A gas flow controller has its circuit board upright above a flow sensor, inside a sleeve 77 x 27 mm. This part holds the board and gives the lid something to screw to, so that the lid clamps the sleeve.

Origin: middle of the sleeve, level with the sensor's top. x is along, y across, z up.

- Sensor top: x -30 to 0, y -8 to 8. Two M3 screws pass down through it at x -15, y ±3.5.
- Board: 64 x 44 mm, z 26 to 70, its back at y 4. M3 fixings at x ±28, z 30 and 50.
- Lid: its rim rests on the sleeve's end at z 74, and its spigot reaches down inside to z 72. M3 screws at x ±33, y -4. Between them a connector and two trimmers need x ±27 clear.
- Solenoid: 25 mm across, centred at x 18, y 0, up to z 16, with its stud to z 24.

A cable plug is pushed in from above by hand. Dry indoor air. 240 a year.

One folded sheet can join sensor, board and lid: a foot, an upright web and two top tabs. It is laser-cut from 1.5 mm galvanised steel, which needs no coating indoors, and takes two bends. The sheet is too thin to tap well, so the board's standoffs and the lid's nuts are pressed into 4.2 mm holes.

The web stands at y 10.5 to 12, which leaves 6.5 mm behind the board for its solder side. It is 76 mm wide, 0.5 mm clear of the sleeve at each end. Below z 24 it narrows to 18 mm over the sensor. At full width it would cut into the solenoid, which reaches y 12.5.

The tabs are 10 mm wide and leave 56 mm open between them for connector and trimmers. The notch between them runs 1.5 mm below the bend, so the tabs fold without tearing the web. Lid screws pull on the tabs, and the sensor's two screws hold the foot down. The tabs' tops stand at z 71.5, 0.5 mm below the lid's spigot. Level with it, they would touch it just as its rim meets the sleeve, with no gap to draw up: a sheet folded 0.3 mm too tall would leave the sleeve loose by as much. With the gap, such a sheet still has 0.2 mm to draw up. The screws bend the tabs up toward the spigot, and pull the rim down on the sleeve.

At this height the tabs' undersides are level with the board's top edge, at z 70. A cutout in each tab's inner edge, 4.5 mm deep and 2.6 mm wide, therefore clears the corner of the 1.6 mm board by 0.5 mm all round. It leaves 5.5 mm of the tab's width beside it.

The model, in build123d:

```python
"""Board carrier. A web for the board, with a foot on the sensor and two tabs under the lid.

Here z starts at the underside of the controller's body, 44 mm below the brief's origin."""

from build123d import *

UP = (0, 0, 1)
RIGHT = (1, 0, 0)
FRONT = (0, -1, 0)
SIDES = (-1, 1)
CLEAR = {3: 3.4, 4: 4.5, 5: 5.5, 6: 6.6, 16: 17.5}
CLINCH_HOLE = {3: 4.2, 4: 5.4, 5: 6.4, 6: 8.7}
MFC_W = 30
BYPASS_X = -15
SENSOR_H = 14
SENSOR_SCREWS = 7
CARRIER_T = 1.5
CARRIER_Y = 12
CARRIER_TOP = 115.5  # 0.5 below the lid's spigot, so that the screws have a gap to draw up
LID_SCREWS = 66
MFC_BOARD = (64, 44)
MFC_BOARD_HOLES = (56, 20)
MFC_BOARD_Z = 92
BOARD_T = 1.6
BOARD_GAP = 0.5  # between the board's upper corners and the tabs
STANDOFF_L = 8
DSUB_Y = -4


def at(point, z=UP, x=None):
    """The place at a point, with its z axis and, if given, its x axis."""
    return Location(Plane(origin=point, z_dir=z, x_dir=x))


def corners(length, width):
    return [(sx * length / 2, sy * width / 2) for sx in SIDES for sy in SIDES]


def outline(points, plane=Plane.XZ):
    """A closed sketch through the points; on the XZ plane it is a front view."""
    with BuildSketch(plane) as sketch:
        with BuildLine():
            Polyline(*points, close=True)
        make_face()
    return sketch.sketch


def folded(points, t, plane):
    """Section of a sheet that lies to the left of the line through the points; inner bend radius t."""
    p = [Vector(q) for q in points]
    normals = [Vector(0, 0, 1).cross(b - a).normalized() for a, b in zip(p, p[1:])]
    other = [q + (m + n) * (t / (1 + m.dot(n))) for q, m, n in zip(p, normals[:1] + normals, normals + normals[-1:])]
    radii = [2 * t if m.cross(n).Z > 0 else t for m, n in zip(normals, normals[1:])]
    with BuildSketch(plane) as sketch:
        with BuildLine():
            FilletPolyline(*p, radius=radii)
            FilletPolyline(*other, radius=[3 * t - r for r in radii])
            Line(p[0], other[0])
            Line(p[-1], other[-1])
        make_face()
    return sketch.sketch


def boss(d, z0, z1, mode=Mode.ADD):
    with Locations((0, 0, (z0 + z1) / 2)):
        Cylinder(d / 2, abs(z1 - z0), mode=mode)


def bore(d, z0, z1):
    boss(d, z0, z1, Mode.SUBTRACT)


def holes(d, places, z0, z1, plane=Plane.XY):
    with Locations(plane), Locations(*places):
        bore(d, z0, z1)


SENSOR_HOLES = [(BYPASS_X, s * SENSOR_SCREWS / 2) for s in SIDES]
LID_HOLES = [(s * LID_SCREWS / 2, DSUB_Y) for s in SIDES]
MFC_BOARD_SCREWS = [(x, y - 8) for x, y in corners(*MFC_BOARD_HOLES)]
CARRIER_Z = MFC_W + SENSOR_H
CARRIER_WEB = at((0, CARRIER_Y, MFC_BOARD_Z), FRONT, RIGHT)

t, waist, shoulder = CARRIER_T, MFC_BOARD_Z - MFC_BOARD[1] / 2 - 2, CARRIER_TOP - 3 * CARRIER_T
w, tab, left, right = LID_SCREWS / 2 + 5, LID_SCREWS / 2 - 5, BYPASS_X - 9, BYPASS_X + 9
front = [(left, CARRIER_Z), (right, CARRIER_Z), (right, waist), (w, waist), (w, CARRIER_TOP), (tab, CARRIER_TOP),
         (tab, shoulder), (-tab, shoulder), (-tab, CARRIER_TOP), (-w, CARRIER_TOP), (-w, waist), (left, waist)]
with BuildPart() as carrier:
    extrude(folded([(-9, CARRIER_Z), (CARRIER_Y, CARRIER_Z), (CARRIER_Y, CARRIER_TOP), (DSUB_Y - 5, CARRIER_TOP)], t, Plane.YZ), amount=w, both=True)
    extrude(outline(front), amount=MFC_W, both=True, mode=Mode.INTERSECT)
    holes(CLEAR[3], SENSOR_HOLES, CARRIER_Z, CARRIER_Z + t)
    holes(CLINCH_HOLE[3], LID_HOLES, CARRIER_TOP - t, CARRIER_TOP)
    holes(CLINCH_HOLE[3], MFC_BOARD_SCREWS, 0, t, Plane(CARRIER_WEB))
    with Locations((0, CARRIER_Y - STANDOFF_L - BOARD_T / 2, CARRIER_TOP - t / 2)):  # cutouts in the tabs for the board's upper corners
        Box(MFC_BOARD[0] + 2 * BOARD_GAP, BOARD_T + 2 * BOARD_GAP, 2 * t, mode=Mode.SUBTRACT)

result = carrier.part
```
